- Five of these carry the 21 tap leads of a transformer along the back of its upper core clamp, at most 400 mm apart. Only the last one holds all 21.
- Datum: the core's centre plane and the clamp's mid-height.
- Clamp: an open steel channel. Its web ends 139.7 mm out, its flanges 203.2 mm out; they are 228.6 mm apart inside.
- In the channel, a steel tab has M10 threads 175 mm out, at ±70 mm height.
- Leads: one upright row, 250 mm out, at 18 mm pitch from −120 to 240 mm. They are 11.8 mm thick, but 13.5 mm at −30, 96 and 222 mm. With their lugs on, they are laid in from behind.
- A separate cap closes the row, with M8 bolts at −140 and 260 mm.
- Short circuit: 4.3 kA peak in three leads 126 mm apart.
- Mineral oil up to 85 °C; 300 a year.

The leads already carry their lugs, so they cannot be threaded through holes. The cleat therefore ends in the plane of the leads and holds half of each in a round seat; the cap holds the other half.

It is routed from 20 mm densified wood, which insulates in oil and stays strong in the 5 to 6 mm left between seats. All five have 21 seats, though some stay empty, so one shape serves every place.

A heel reaches into the channel to the tab, with two 11 mm holes. It stays 10 mm clear of web and flanges. Behind the clamp it becomes a bar 28 mm deep and 430 mm high, whose front face leaves 18.8 mm to the flanges. The cap's bolts cross this bar above and below the heel, where their nuts are free.

Short-circuit force is small: 2 × 10⁻⁷ × 4,300²/0.126 = 29 N/m, or 12 N over 400 mm.

The part in OpenSCAD (millimetres):

```openscad
// Lead cleat. Holds the 21 tap leads in one upright row behind the upper clamp; u is the core's y, v the height over the top yoke's middle.

$fn = 96;
eps = 0.01;

T6 = 6.35;
T10 = 9.53;
T13 = 12.7;
T16 = 15.88;
T19 = 19.05;
SEAL_GAP = 3.2;
CLEAR_8 = 9;
CLEAR_10 = 11;
SKID_H = 82.55;
WALL_H = 1468;
FLOOR_TOP = SKID_H + T10;
RIM_Z = FLOOR_TOP + WALL_H;
RIM_GAP = T6;
COVER_Z = RIM_Z + T16 + RIM_GAP;
COVER_TOP = COVER_Z + T10;
WINDOW_H = 760;
PACKETS = [[250, 70], [230, 120], [200, 166], [165, 200], [120, 230]];  // strip width, stack over it: 47,410 mm2 in a 260 circle
YOKE_H = PACKETS[0][0];
CORE_T = PACKETS[len(PACKETS) - 1][1];
LEG_L = WINDOW_H + YOKE_H;
FOOT_PAD_T = 2;
YOKE_Z = FLOOR_TOP + T19 + FOOT_PAD_T + YOKE_H / 2;
TOP_YOKE_Z = YOKE_Z + LEG_L;
CLAMP_H = 254;
CLAMP_T = T13;
CLAMP_BOARD_T = 12;
CLAMP_BOLT_Y = 175;
CLAMP_Y = CORE_T / 2 + CLAMP_BOARD_T;
CLEAT_T = 20;
CLEAT_BOLTS = 140;
LEAD_Y = 250;
LEAD_PITCH = 18;
LEAD_HOLE = 11.8;  // grip 50 mm2
FIRST_LEAD_HOLE = 13.5;  // grip 70 mm2
LEAD_DROP = 306;  // the middle lead lies so far under the tap changer's head
CAP_W = 28;
CAP_END = 15;
BOLT_OUT = 20;  // from the last leads to the split's bolts
PAD_T = T19 + SEAL_GAP;
TAP_Z = COVER_TOP + PAD_T;
TAPS = 7;
LEAD_TAPS = [7, 6, 5, 4, 2, 1, 3];  // the leads of a phase as they lie in the cleats, from below

// Height of a lead over the top yoke's middle.
function lead_v(phase, row) =
    TAP_Z - LEAD_DROP + ((1 - phase) * TAPS + row - floor(TAPS / 2)) * LEAD_PITCH - TOP_YOKE_Z;

bolts = [lead_v(2, 0) - BOLT_OUT, lead_v(0, TAPS - 1) + BOLT_OUT];
low = bolts[0] - CAP_END;
high = bolts[1] + CAP_END;

heel = CLAMP_Y + CLAMP_T + 10;
neck = LEAD_Y - CAP_W;
inside = CLAMP_H / 2 - CLAMP_T - 10;

function unit(v) = v / norm(v);

// Arc of radius r in the square corner p between its neighbours a and b.
function corner(a, p, b, r) =
    let (e = unit(a - p), f = unit(b - p), steps = $fn / 4)
    [for (i = [0 : steps])
        let (t = 90 * i / steps)
        p + r * (e + f) - r * (f * cos(t) + e * sin(t))];

function uv(p) = [p[0], p[1]];

// A closed outline through square (u, v) corners; (u, v, r) is rounded.
module outline(points) {
    n = len(points);
    polygon([
        for (i = [0 : n - 1])
            let (p = points[i])
            each len(p) == 3
                ? corner(uv(points[(i + n - 1) % n]), uv(p), uv(points[(i + 1) % n]), p[2])
                : [p]
    ]);
}

// An upright hole through the cleat.
module drill(u, v, d) {
    translate([u, v, -eps])
        cylinder(d = d, h = CLEAT_T + 2 * eps);
}

// The leads' seats along the split, and the bolts' holes across it.
module split_holes() {
    for (phase = [0 : 2], row = [0 : TAPS - 1])
        drill(LEAD_Y, lead_v(phase, row), LEAD_TAPS[row] == 1 ? FIRST_LEAD_HOLE : LEAD_HOLE);
    for (v = bolts)
        translate([neck - eps, v, CLEAT_T / 2])
            rotate([0, 90, 0])
                cylinder(d = CLEAR_8, h = CAP_W + 2 * eps);
}

difference() {
    linear_extrude(CLEAT_T)
        outline([
            [neck, high, 5],
            [neck, inside, 7],
            [heel, inside, 7],
            [heel, -inside, 7],
            [neck, -inside, 7],
            [neck, low, 5],
            [LEAD_Y, low],
            [LEAD_Y, high]
        ]);
    for (side = [-1, 1])
        drill(CLAMP_BOLT_Y, side * CLEAT_BOLTS / 2, CLEAR_10);
    split_holes();
}
```
